Two doors close the front of a wall cabinet; this is the left one, which shuts last and carries the lock.

From the opening's left edge (x), the front plane (y, backwards) and the opening's lower edge (z):
- The opening is 516 high. The right door's edge stands at x = 279.5. Gaps of 2 to 4 mm all round, face flush with the frame.
- 6 mm hinge pins, top and bottom, at x = 17, y = 9.5.
- It shuts against a lip of the right door, whose front is at y = 16, from x = 267 on.
- Cam lock: 19 mm thread with two upright flats, 16 apart, at x = 246.5, z = 258.
- Opens at least 110 degrees past a frame edge rounded at 3 mm.
- 30 N at its free edge when fully open.
- 1,000 a year, painted.

With 3 mm gaps the door is 273.5 × 510. All four edges fold back 16 mm, so the free edge lands on the lip while the face is flush.

The folds also stiffen it. Open, it rests on the frame 17 mm from the pins, and 30 N acts 243 mm further out. Flat 1.5 mm sheet would bend almost 5 mm there; the upper and lower folds alone hold it under 1.

The hinge holes, 6.6 mm for painted play, go through the upper and lower folds, 14 mm from the edge. With the pins there, the door turns 125 degrees before its face meets the frame.

The lock's cut-out is 19.3 round and 16.3 across its flats: 0.3 for paint, and the flats keep the lock from turning with its key.

The door is one piece of DC01, laser-cut and folded, long edges first. Seams of 0.4 mm at the corners keep the folds from colliding.

The model, in FreeCAD:

```python
"""Left door; x and z run from its middle, which stands at x = 139.75, z = 258 in the opening."""

import FreeCAD as App
import Part
from FreeCAD import Vector

T, R = 1.5, 1.5  # thickness, inside bend radius
BEND = R + T  # outside bend radius
SEAM = 0.4  # between two flanges at a corner; seams and bend reliefs stay open where the maker fills them with weld
W = 600
H = 560
FRAME = 22
OPEN_X, OPEN_Z = W / 2 - FRAME, H / 2 - FRAME
GAP = 3
DOOR_D = 16
DOOR_W, DOOR_H = OPEN_X - 1.5 * GAP, 2 * (OPEN_Z - GAP)
PIN_HOLE = 6.6
PIN_IN = 14
PIN_Y = 9.5
PIN_X = DOOR_W / 2 - PIN_IN
LOCK_X, LOCK_D, LOCK_AF, LOCK_PLAY = DOOR_W / 2 - 30, 19, 16, 0.3
HEAD_D = 23


def rounded_block(width, length, radius):
    """A block with its two edges along Z at y = 0 rounded."""
    block = Part.makeBox(width, DOOR_D, length, Vector(-width / 2, 0, -length / 2))
    edges = [
        e for e in block.Edges
        if abs(e.CenterOfMass.y) < 0.01 and abs(e.CenterOfMass.z) < 0.01
    ]
    return block.makeFillet(radius, edges)


def folded(width, length):
    """A sheet with both edges that run along Z folded towards +Y."""
    outside = rounded_block(width, length, BEND)
    inside = rounded_block(width - 2 * T, length, R).translated(Vector(0, T, 0))
    return outside.cut(inside)


def door_pan(pins):
    """A door with four folded edges; its face lies on y = 0."""
    reliefs = [
        Part.makeBox(DOOR_W, 2 * BEND, 2 * BEND, Vector(-DOOR_W / 2, -BEND, z - BEND))
        for z in (DOOR_H / 2, -DOOR_H / 2)
    ]
    top_and_bottom = folded(DOOR_H, DOOR_W - 2 * BEND).rotated(
        Vector(0, 0, 0), Vector(0, 1, 0), 90
    )
    flange_w = DOOR_W - 2 * (T + SEAM)
    flanges = [
        Part.makeBox(flange_w, DOOR_D - BEND, T, Vector(-flange_w / 2, BEND, z))
        for z in (DOOR_H / 2 - T, -DOOR_H / 2)
    ]
    holes = [
        Part.makeCylinder(PIN_HOLE / 2, 2 * DOOR_H, Vector(at, PIN_Y, -DOOR_H))
        for at in pins
    ]
    pan = folded(DOOR_W, DOOR_H).cut(reliefs)
    return pan.multiFuse([top_and_bottom] + flanges).removeSplitter().cut(holes)


lock_hole = Part.makeCylinder(
    (LOCK_D + LOCK_PLAY) / 2, T, Vector(LOCK_X, 0, 0), Vector(0, 1, 0)
).common(
    Part.makeBox(
        LOCK_AF + LOCK_PLAY,
        T,
        HEAD_D,
        Vector(LOCK_X - (LOCK_AF + LOCK_PLAY) / 2, 0, -HEAD_D / 2),
    )
)

result = door_pan([-PIN_X]).cut(lock_hole).removeSplitter()
Part.show(result)
```
